Design the seat for a quadcopter's motor at the end of its arm. The datum is where the motor's upright axis crosses the arm's axis; "back" is toward the hub.

The arm is a 14 mm tube that ends 27.5 mm back. A clamp half grips it from below, from there to 45.5 mm back, with its flat top 1.5 mm below the arm's axis. It has M3 threads 34.5 mm back, 12 mm to either side. The tube has a 2 mm cross hole 40.5 mm back and 1 mm above its axis, to keep the motor upright.

The motor's face sits 2 mm above the datum. Motors are up to 35 mm across, with M3 holes on 16 and 19 mm or 19 and 25 mm crossed diameters, a shaft end below, and leads that must enter the tube. Thrust is 12 N upward.

We need 8,000 a year, for outdoor use.

At 8,000 a year a die-casting tool pays, and A380 gives platform, saddle and cored holes in one shot. Everything is drawn upward or downward with 3 degrees of draft, parted at the flat underside. That includes the front end of the tube's bed: beside the lead window it leaves two faces, about 2 mm wide and 3 mm high, which would drag on the die if they stood upright. Their lean makes the bed 3 × tan 3° = 0.16 mm longer at the underside.

The platform is 3 mm thick and 32 mm wide. Beside the 10 mm lead window its section modulus is about 22 × 3² / 6 = 33 mm³, so thrust gives at most 12 × 27.5 / 33 = 10 MPa. The window opens just ahead of the tube's end, so the leads drop straight in.

Behind the motor the platform ramps up to 6 mm thick ears for the clamp screws. The ramps stay outside a 36 mm circle, which clears the largest motor. A half-round saddle covers the tube. The underside stands 0.5 mm off the clamp half, so that the screws squeeze the tube and not each other's faces.

Six motor holes serve both patterns, round an 8 mm hole for the shaft. The pin hole is drilled after casting, from both sides.

The part in CadQuery (millimetres):

```python
"""Motor mount."""

from math import cos, radians, sin, tan
import cadquery as cq

M3_CLEAR = 3.4
PIN_D = 2
SPAN = 585
MOTOR_R = SPAN / 2
ARM_D = 14
ARM_L = 240
ARM_ROOT = 25
MOUNT_W = 32
MOUNT_UNDER, PLATFORM_TOP, EAR_TOP = -1, 2, 5
SADDLE_R = 9.5
SADDLE_L = 18
MOUNT_FRONT = ARM_ROOT + ARM_L - MOTOR_R  # where the tube ends
MOUNT_BACK = MOUNT_FRONT - SADDLE_L
RAMP_FROM, RAMP_TO = -25.5, -11
LEAD_WINDOW_W, LEAD_WINDOW_TO = 10, -16.5
CLAMP_SCREWS = [(-34.5, -12), (-34.5, 12)]
MOUNT_PIN_X, MOUNT_PIN_Z = -40.5, 1
MOTOR_CENTRE_D, MOTOR_HOLE_D, MOTOR_SINK_D = 8, 3.2, 4.2
MOTOR_SINK = (MOTOR_SINK_D - MOTOR_HOLE_D) / 2
MOTOR_ROOM_D = 36  # the ramps stay clear of a 35 mm motor
MOTOR_PITCHES = ((16, 135), (25, 135), (19, 45))  # standard 16 x 19 and 19 x 25 motor patterns: pitch, direction
MOTOR_HOLES = [(s * p / 2 * cos(radians(a)), s * p / 2 * sin(radians(a))) for p, a in MOTOR_PITCHES for s in (-1, 1)]
MOUNT_EDGE_R = 0.8
CAST_DRAFT = 3


def u_section(workplane, radius, top, draft):
    """A half round about the origin whose sides rise to top and lean outward."""
    c, s = cos(radians(draft)), sin(radians(draft))
    wide = radius * c + (top + radius * s) * s / c
    return (
        workplane.moveTo(-radius * c, -radius * s)
        .threePointArc((0, -radius), (radius * c, -radius * s))
        .lineTo(wide, top)
        .lineTo(-wide, top)
        .close()
    )


def motor_mount_skin():
    """The mount's outside: a round-nosed platform, two ramped ears and the saddle over the tube."""
    half, nose = MOUNT_W / 2, MOUNT_W / 2 + 1
    profile = [
        (MOUNT_BACK, MOUNT_UNDER),
        (nose, MOUNT_UNDER),
        (nose, PLATFORM_TOP),
        (RAMP_TO, PLATFORM_TOP),
        (RAMP_FROM, EAR_TOP),
        (MOUNT_BACK, EAR_TOP),
    ]
    saddle = cq.Workplane("YZ", origin=(MOUNT_BACK, 0, 0)).circle(SADDLE_R).extrude(SADDLE_L)
    outline = (
        cq.Workplane("XY", origin=(0, 0, MOUNT_UNDER))
        .moveTo(MOUNT_BACK, -half)
        .lineTo(0, -half)
        .threePointArc((half, 0), (0, half))
        .lineTo(MOUNT_BACK, half)
        .close()
        .extrude(SADDLE_R + 2, taper=CAST_DRAFT)
    )
    skin = cq.Workplane("XZ").polyline(profile).close().extrude(nose, both=True).union(saddle).intersect(outline)

    def on_rim(edge):
        middle = edge.positionAt(0.5)
        return edge.BoundingBox().zmin > PLATFORM_TOP - 0.01 and max(middle.x, abs(middle.y)) > half - 1

    skin = skin.edges().filter(on_rim).fillet(MOUNT_EDGE_R)

    trough = (  # trough between the ramps
        cq.Workplane("XY", origin=(MOUNT_FRONT / 2 - 0.5 - MOUNT_FRONT / 2 + MOUNT_FRONT / 2, 0, PLATFORM_TOP))
        .placeSketch(cq.Sketch().rect(-MOUNT_FRONT, 2 * SADDLE_R + 1).vertices().fillet(1))
        .extrude(SADDLE_R, taper=-CAST_DRAFT)
    )
    motor_room = (
        cq.Workplane("XY", origin=(0, 0, PLATFORM_TOP))
        .circle(MOTOR_ROOM_D / 2)
        .extrude(SADDLE_R, taper=-CAST_DRAFT)
    )
    sink = cq.Solid.makeCone(MOTOR_HOLE_D / 2, MOTOR_SINK_D / 2, MOTOR_SINK)
    sinks = (  # the motor holes' countersinks
        cq.Workplane("XY", origin=(0, 0, PLATFORM_TOP - MOTOR_SINK))
        .pushPoints(MOTOR_HOLES)
        .eachpoint(lambda loc: sink.moved(loc), True)
    )
    return skin.cut(trough).cut(motor_room).cut(sinks)


def drafted_holes(points, diameter, top):
    """Cores for round holes that widen from top down to the mount's underside."""
    return (
        cq.Workplane("XY", origin=(0, 0, top))
        .pushPoints(points)
        .circle(diameter / 2)
        .extrude(MOUNT_UNDER - top, taper=-CAST_DRAFT)
    )


def motor_mount_casting():
    # the tube's bed, whose front end has draft too
    bed = (
        u_section(cq.Workplane("YZ", origin=(MOUNT_BACK - 1, 0, 0)), ARM_D / 2, 1 - MOUNT_UNDER, CAST_DRAFT)
        .extrude(SADDLE_L + 2)
        .rotate((0, 0, 0), (1, 0, 0), 180)
    )
    low, high = MOUNT_UNDER - 2, SADDLE_R
    front = [(MOUNT_FRONT + 0.2 - (z - PLATFORM_TOP) * tan(radians(CAST_DRAFT)), z) for z in (low, high)]
    bed = bed.intersect(
        cq.Workplane("XZ")
        .polyline([(MOUNT_BACK - 2, low), *front, (MOUNT_BACK - 2, high)])
        .close()
        .extrude(MOUNT_W / 2, both=True)
    )

    # window for the motor leads
    window_l = LEAD_WINDOW_TO - MOUNT_FRONT + 4
    window = (
        cq.Workplane("XY", origin=(LEAD_WINDOW_TO - window_l / 2, 0, MOUNT_UNDER))
        .placeSketch(cq.Sketch().rect(window_l, LEAD_WINDOW_W).vertices().fillet(3.5))
        .extrude(PLATFORM_TOP - MOUNT_UNDER, taper=CAST_DRAFT)
    )
    return (
        motor_mount_skin()
        .cut(bed)
        .cut(window)
        .cut(drafted_holes([(0, 0)], MOTOR_CENTRE_D, PLATFORM_TOP))
        .cut(drafted_holes(MOTOR_HOLES, MOTOR_HOLE_D, PLATFORM_TOP - MOTOR_SINK))
        .cut(drafted_holes(CLAMP_SCREWS, M3_CLEAR, EAR_TOP))
    )


pin = (
    cq.Workplane("XZ", origin=(MOUNT_PIN_X, 0, MOUNT_PIN_Z))
    .circle(PIN_D / 2)
    .extrude(MOUNT_W / 2 + 1, both=True)
)

result = motor_mount_casting().cut(pin)
```
